The sheet core of a servo motor's rotor is pressed onto its shaft against a collar. Something must hold the core's free end, and the finished rotor must be balanced there by removing metal.

- Shaft seat: knurled, 32.06 mm, running 5 mm beyond the core.
- Core: 65 mm across, with strong magnets bonded round its rim.
- Behind the core is a fixed board with a 64 mm hole.
- Speed: up to 3,000 rpm.
- Balancing is done with the magnets already in place.
- 3,000 a year.

Balancing beside strong magnets rules out steel, whose chips would cling to them. Brass C360 is not magnetic, cuts cleanly, and is heavy enough for a small hole to count. It also gives the magnets' stray field no path to the shaft.

The ring is turned from bar. Its 32 mm bore presses onto the knurl, which holds it without a screw. A thickness of 4 stays within the 5 mm of seat.

The outside is 46, which leaves a flat face 6 mm wide between the broken edges for drilling and keeps the ring 9.5 mm inside the core's rim. One hole of 4 mm, 2 deep and 19.5 from the axis, takes away about 0.2 g, or 4 g mm, and leaves 1.5 mm of brass toward the bore and toward the outside. Where more must go, further holes are drilled beside it; a wider one would thin the wall that grips the knurl. All edges are broken by 0.5, so the bore starts easily on the shaft.

The part in CadQuery (millimetres):

```python
"""Rotor end ring. Holds the rotor stack against its collar; metal is taken off it when the rotor is balanced."""

import cadquery as cq

LEAD_IN = 0.5
ROTOR_BORE_D = 32
END_RING_D, END_RING_T = 46, 4


def ring(bore, outside, width, edge=LEAD_IN):
    """A plain ring with all four edges broken."""
    return (
        cq.Workplane("XY")
        .circle(outside / 2)
        .circle(bore / 2)
        .extrude(width)
        .faces("<Z or >Z")
        .edges()
        .chamfer(edge)
    )


result = ring(ROTOR_BORE_D, END_RING_D, END_RING_T)
```
